This deck tops a pool robot. People lift the robot by it, the pump blows out through it, and the lid hinges on it. Sizes in mm; x rearward from mid-wheelbase, z up from the floor.

- Lift: 150 N upward, by four fingers or a pole hook, near x −63.
- Canopy: bears down on six seats at z 234.5, x −68, y ±92; x −38 and 10, y ±107. ST2.9 screws pass up through them. Its opening starts at x −70.4, y ±92.4, z 240.5 and flares 30°; behind x 0 it is open to y ±98.6 from z 228 up. A wall closes the space below at x −82.
- Pump tube: ends at z 227.3, bore 50 about x −1, drawn in at the front to x −21.
- Lid: arms between y ±114 and ±124 turn on 4 × 20 pins at x −12, z 229.8. Open, their flat tops must stop at z 228, x −12 to 24. Shut, the lid's edge stands 2 outside x 54, y ±92 with rear corners of radius 52, its foot at z 231. Its front flanges, at x 32.4 to 34.8, reach out to y ±95.5.
- Sun, chlorinated water. Yearly need: 20,000.

Three jobs meet here, and the grip sets the structure. A pocket 120 by 26 mm and 28 mm deep runs forward under a 4 mm roof. The finger space is 104 mm wide and reaches about 22 mm past a lip. That lip hangs 4 mm below the roof, so fingers or a hook cannot slide out.

Hollow bars reach out to the six seats, the front two straight from the grip, and gussets lead the load toward the front four. The seats press up against the canopy, so the lift does not hang on the screws.

I mould the deck in ASA for the sun. One slide from the front cores the finger space, and two from the sides core the pin holes. The same slides shape the gap between the flared rim and the bars and wings beneath it, which neither half of the mould can reach.

- The outlet continues the pump bore and is guarded by a ring and a cross of 2.2 mm bars.
- Side wings, flat underneath at z 228, reach out over the arms and stop the open lid.
- A ledge round the rear lies 0.5 mm under the shut lid's foot.

CAD program (CadQuery, mm):

```python
"""Deck."""

import math
import cadquery as cq

DRAFT = 0.6
COVER_WALL = 2.5
PLAY = 0.3
CLEAR = 3.3
SIDES = (-1, 1)
CROWN_X, CROWN_Z, CROWN_R, CROWN_DROP, CROWN_HALF = -8, 49, 215, 20, 170
PUMP_X = -1
THROAT_R = 25
PANEL_X = (-107, -85)
PANEL_Z = 220
DECK_Z, DECK_BASE, DECK_X, DECK_HALF, DECK_R = 243, 228, (-70, 54), 92, (32, 52)
FLARE_END, FLARE_ANGLE, FLARE_T = 4, 30, 2.9
OUTLET_X, OUTLET_R, GRILLE_X, GRILLE_R, GRILLE_TOP = 8, 29.4, 7, 18, 240
OUTLET_FOOT_R, FUNNEL_ANGLE = 29, 45
GRIP_X = (-55, -29)
GRIP_HALF = 60
GRIP_DEPTH = 28
FINGER_HALF, GRIP_ROOF, GRIP_LIP, GRIP_RIB_Z = 52, 4, (4, 8), 214
WING_X, WING_Y, VENT = (-46, 23), 113.5, (12, 79)
LEDGE, STOP_T, POCKET_Y, POCKET_R = 2.6, 3.8, (95.8, 98.2), 48.3
DECK_SCREWS, DECK_SEAT = [(-68, 92), (-38, 107), (10, 107)], 234.5
PIVOT_X = -12
PIVOT_Z = 229.8
PIN_D = 4
ARM_Y = (114, 124)

UP = (0, 0, 1)
LEFT = (0, -1, 0)
FAR = 400


def slope(angle):
    return math.tan(math.radians(angle))


def polar(r, angle):
    return r * math.cos(math.radians(angle)), r * math.sin(math.radians(angle))


def slab(x0, x1, y0, y1, z0, z1):
    return cq.Workplane("XY").box(x1 - x0, y1 - y0, z1 - z0, centered=False).translate((x0, y0, z0))


def loft(*wires):
    return cq.Workplane(obj=cq.Solid.makeLoft(list(wires), True))


def outline(x0, x1, y0, y1, r, z, grow=0.0):
    """A rectangle with round corners at height z; r may be (front, rear)."""
    x0, x1, y0, y1 = x0 - grow, x1 + grow, y0 - grow, y1 + grow
    if not r:
        return cq.Wire.makePolygon([cq.Vector(x, y, z) for x, y in ((x0, y0), (x1, y0), (x1, y1), (x0, y1))], close=True)
    front, rear = (v + grow for v in (r if isinstance(r, tuple) else (r, r)))
    corners = [
        (x1 - rear, y0 + rear, rear),
        (x1 - rear, y1 - rear, rear),
        (x0 + front, y1 - front, front),
        (x0 + front, y0 + front, front),
    ]
    arcs = [
        [cq.Vector(x, y, z) + cq.Vector(*polar(radius, 90 * k - 90 + a), 0) for a in (0, 45, 90)]
        for k, (x, y, radius) in enumerate(corners)
    ]
    edges = []
    for k, arc in enumerate(arcs):
        edges += [cq.Edge.makeThreePointArc(*arc), cq.Edge.makeLine(arc[2], arcs[(k + 1) % 4][0])]
    return cq.Wire.assembleEdges(edges)


def drafted(x0, x1, y0, y1, z0, z1, r=0, draft=DRAFT, grow=0.0):
    """A block of these sizes at z0 that narrows toward z1; a negative draft widens it."""
    base = outline(x0, x1, y0, y1, r, z0, grow)
    if not draft:
        return cq.Workplane(obj=cq.Solid.extrudeLinear(base, [], cq.Vector(0, 0, z1 - z0)))
    return loft(base, outline(x0, x1, y0, y1, r, z1, grow - abs(z1 - z0) * slope(draft)))


def turned(at, way, profile):
    """A solid of revolution from (radius, distance along way)."""
    body = cq.Workplane("XZ").polyline(profile).close().revolve(360, (0, 0, 0), (0, 1, 0))
    place = cq.Location(cq.Plane(at, (1, 0, 0), way))
    return cq.Workplane(obj=body.val().moved(place))


def peg(at, way, d, length, draft=DRAFT):
    """A round pin or hole, d across at its start, that narrows along way; a negative draft widens it."""
    return turned(at, way, [(0, 0), (d / 2, 0), (d / 2 - length * slope(draft), length), (0, length)])


def bore(at, way, d, depth, lead=0.4):
    """A hole with a lead-in chamfer at its mouth."""
    return turned(at, way, [(0, 0), (d / 2 + lead, 0), (d / 2, lead), (d / 2, depth), (0, depth)])


def across(points):
    """A polygon of (x, z) drawn along y."""
    return cq.Workplane("XZ", origin=(0, FAR, 0)).polyline(points).close().extrude(2 * FAR)


def paired(*shapes):
    """Features of the right side with their twins on the left."""
    right = [shape.val() for shape in shapes]
    return cq.Workplane("XY").newObject(right + [shape.mirror("XZ") for shape in right])


def crown():
    """The barrel that roofs the body."""
    edge = CROWN_R - CROWN_DROP
    return (
        cq.Workplane("YZ", origin=(CROWN_X, 0, CROWN_Z))
        .moveTo(-CROWN_HALF, -edge)
        .threePointArc((0, -CROWN_R), (CROWN_HALF, -edge))
        .lineTo(CROWN_HALF, 0)
        .lineTo(-CROWN_HALF, 0)
        .close()
        .revolve(360, (0, 0, 0), (1, 0, 0))
    )


def deck_plan(z0, z1, grow=0.0, draft=0.0):
    return drafted(*DECK_X, -DECK_HALF, DECK_HALF, z0, z1, DECK_R, draft, grow)


def dish(grow=0.0, rear=FAR):
    """The flared wall in front of the deck, open to the rear."""
    foot = DECK_Z - COVER_WALL
    flare = drafted(DECK_X[0], FAR, -DECK_HALF, DECK_HALF, foot, foot + 30, DECK_R, -FLARE_ANGLE, grow)
    return flare.intersect(slab(-FAR, rear, -FAR, FAR, 0, FAR))


def before_grip(gap=0.0):
    """All that lies in front of the wall that closes the hand grip."""
    face = lambda z: PANEL_X[1] + COVER_WALL + (z - PANEL_Z) * slope(2) + 0.2 + gap
    return across([(-FAR, 200), (face(200), 200), (face(270), 270), (-FAR, 270)])


def funnel(grow=0.0):
    """The outlet, from the throat of the pump up to the deck."""
    outlet = turned((OUTLET_X, 0, 0), UP, [(0, DECK_BASE), (OUTLET_FOOT_R + grow, DECK_BASE), (OUTLET_R + grow, DECK_Z), (0, DECK_Z)])
    return outlet.intersect(peg((PUMP_X, 0, DECK_BASE), UP, 2 * (THROAT_R + grow), DECK_Z - DECK_BASE, -FUNNEL_ANGLE))


def grip(grow=0.0):
    """The pocket that the hand reaches into."""
    return drafted(*GRIP_X, -GRIP_HALF, GRIP_HALF, DECK_Z, DECK_Z - GRIP_DEPTH - grow, 7, 3, grow)


def finger_room():
    """Runs forward from the pocket under the roof of the grip, behind a lip that fingers or the hook of a pole lift the robot by."""
    start, low, high = GRIP_X[0] + 5, DECK_Z - GRIP_DEPTH, DECK_Z - GRIP_ROOF

    def section(x, grow):
        corners = ((-1, low - grow), (1, low - grow), (1, high + grow), (-1, high + grow))
        return cq.Wire.makePolygon([cq.Vector(x, side * (FINGER_HALF + grow), z) for side, z in corners], close=True)

    room = loft(section(start, 0), section(start - 60, 60 * slope(DRAFT)))
    back, foot = GRIP_X[0] - GRIP_LIP[0], DECK_Z - GRIP_LIP[1]
    return room.cut(across([(back - 2, high + 1), (back + 1, foot), (start, foot - 0.2), (start, high + 1)]))


def pivot_bore():
    return bore((PIVOT_X, WING_Y, PIVOT_Z), LEFT, PIN_D - 0.08, WING_Y - DECK_HALF - 1)


def wing(x0, x1, z0, z1, end, root=DECK_HALF - 1):
    """A bar that reaches out from the side of the deck, flat underneath."""
    loss = (end - root - 1) * slope(DRAFT)

    def section(y, less):
        corners = ((x0 + less, z0), (x1 - less, z0), (x1 - less, z1 - less), (x0 + less, z1 - less))
        return cq.Wire.makePolygon([cq.Vector(x, y, z) for x, z in corners], close=True)

    return loft(section(root, 0), section(end, loss))


def deck_seats():
    """x, inner end and outer end of the hollow bars that the deck is screwed by."""
    return [(x, DECK_HALF - 1 if x > WING_X[0] else FINGER_HALF + 1, y + WING_Y - DECK_SCREWS[-1][1]) for x, y in DECK_SCREWS]


def gusset(x, y0, y1, top, tip):
    """A rib under the deck that runs out sideways from the grip, and rises to the height tip."""
    side_view = (
        cq.Workplane("YZ", origin=(-FAR, 0, 0))
        .polyline([(y0, GRIP_RIB_Z), (y0 + 10, GRIP_RIB_Z), (y1, tip), (y1, top), (y0, top)])
        .close()
        .extrude(2 * FAR)
    )
    return drafted(x - 1.1, x + 1.1, y0, y1, top, GRIP_RIB_Z).intersect(side_view)


underside, wing_top = DECK_Z - COVER_WALL, DECK_BASE + COVER_WALL

# floor with its skirt, and the ledge that the lid shuts over, 0.5 clear
deck = (
    deck_plan(DECK_Z, DECK_BASE, draft=-DRAFT)
    .union(deck_plan(DECK_BASE, wing_top, LEDGE).intersect(slab(FLARE_END, FAR, -FAR, FAR, 0, FAR)))
    .union(drafted(DECK_X[1] - 1.5, DECK_X[1] + 1.5, -41, 41, DECK_BASE, DECK_BASE + 5))
    .union(paired(
        wing(*WING_X, DECK_BASE, wing_top, WING_Y),
        wing(FLARE_END, WING_X[1] - 3, DECK_BASE, DECK_BASE + STOP_T, ARM_Y[1]),
    ))
)

# pockets behind the flare, which the flanges of the lid shut into; narrowed to the edge of the cover
swing = cq.Workplane(cq.Plane((PIVOT_X, -FAR, PIVOT_Z), (0, 0, -1), (0, 1, 0))).circle(POCKET_R).extrude(2 * FAR)
walls = [
    drafted(FLARE_END - 1, FAR, *POCKET_Y, DECK_BASE, 260),
    wing(FLARE_END - 2.4, FLARE_END, DECK_BASE, 260, POCKET_Y[1] - 0.4).cut(dish(-FLARE_T / 2)),
    slab(FLARE_END, FAR, 70, POCKET_Y[0] + 1, DECK_BASE, wing_top),
]
deck = deck.union(paired(*(wall.intersect(crown()).intersect(swing) for wall in walls)))

# ears for the hinge pins, and raised seats for the screws
deck = (
    deck.union(paired(peg((PIVOT_X, WING_Y, PIVOT_Z), LEFT, 9, WING_Y - DECK_HALF + 1, -DRAFT)))
    .union(paired(*(
        wing(x - 5.9, x + 5.9, DECK_BASE, DECK_SEAT + (end - root - 7) * slope(DRAFT), end, root)
        for x, root, end in deck_seats()
    )))
    .cut(deck_plan(underside, DECK_BASE, -COVER_WALL, -DRAFT))
    .cut(paired(*(
        drafted(x - 3.4, x + 3.4, root + 2, end - 2.2, DECK_BASE, DECK_SEAT - COVER_WALL, 2)
        for x, root, end in deck_seats()
    )))
    .cut(paired(pivot_bore(), *(peg((x, y, DECK_BASE), UP, CLEAR, 8, 0) for x, y in DECK_SCREWS)))
    .union(dish(0, FLARE_END).intersect(crown()).cut(dish(-FLARE_T)))
)

# hand grip, and the ribs that lead its load toward the seats
half, low = FINGER_HALF + COVER_WALL + 0.4, DECK_Z - GRIP_DEPTH - COVER_WALL
(front, root, end), (middle, *_) = deck_seats()[:2]
deck = (
    deck.union(grip(COVER_WALL))
    .union(drafted(PANEL_X[1], GRIP_X[0] + 2, -half, half, DECK_Z - GRIP_ROOF - 1, low))
    .union(drafted(DECK_X[0] + 1, GRIP_X[0] + 2, 0.2 - half, half - 0.2, DECK_Z - 1, DECK_BASE))
    .union(paired(
        *(gusset(front + side * 4.5, root, end - 1, DECK_BASE + 0.5, DECK_BASE) for side in SIDES),
        gusset(middle, GRIP_HALF, DECK_HALF - 1, underside + 0.5, DECK_BASE - 0.5),
    ))
    .union(paired(
        drafted(front + 3.5, front + 5.5, root, DECK_HALF, DECK_BASE, underside + 0.5, draft=-DRAFT)
        .intersect(deck_plan(DECK_BASE, DECK_Z, -1))
    ))
    .cut(grip())
    .cut(finger_room())
    .cut(before_grip(PLAY))
)

# outlet with its grille of ring and cross
deck = deck.union(funnel(COVER_WALL)).cut(funnel())
height = GRILLE_TOP - DECK_BASE
ring = turned((GRILLE_X, 0, DECK_BASE), UP, [(GRILLE_R - 2.2, 0), (GRILLE_R, 0), (GRILLE_R - 0.2, height), (GRILLE_R - 2, height)])
bars = [
    drafted(-40, 40, -1.1, 1.1, DECK_BASE, GRILLE_TOP).rotate((0, 0, 0), (0, 0, 1), a).translate((GRILLE_X, 0, 0))
    for a in (0, 90)
]
for bar in (ring, *bars):
    deck = deck.union(bar.intersect(funnel(1)))
deck = deck.cut(paired(peg((*VENT, underside), UP, 3, COVER_WALL, 0)))

result = deck
```
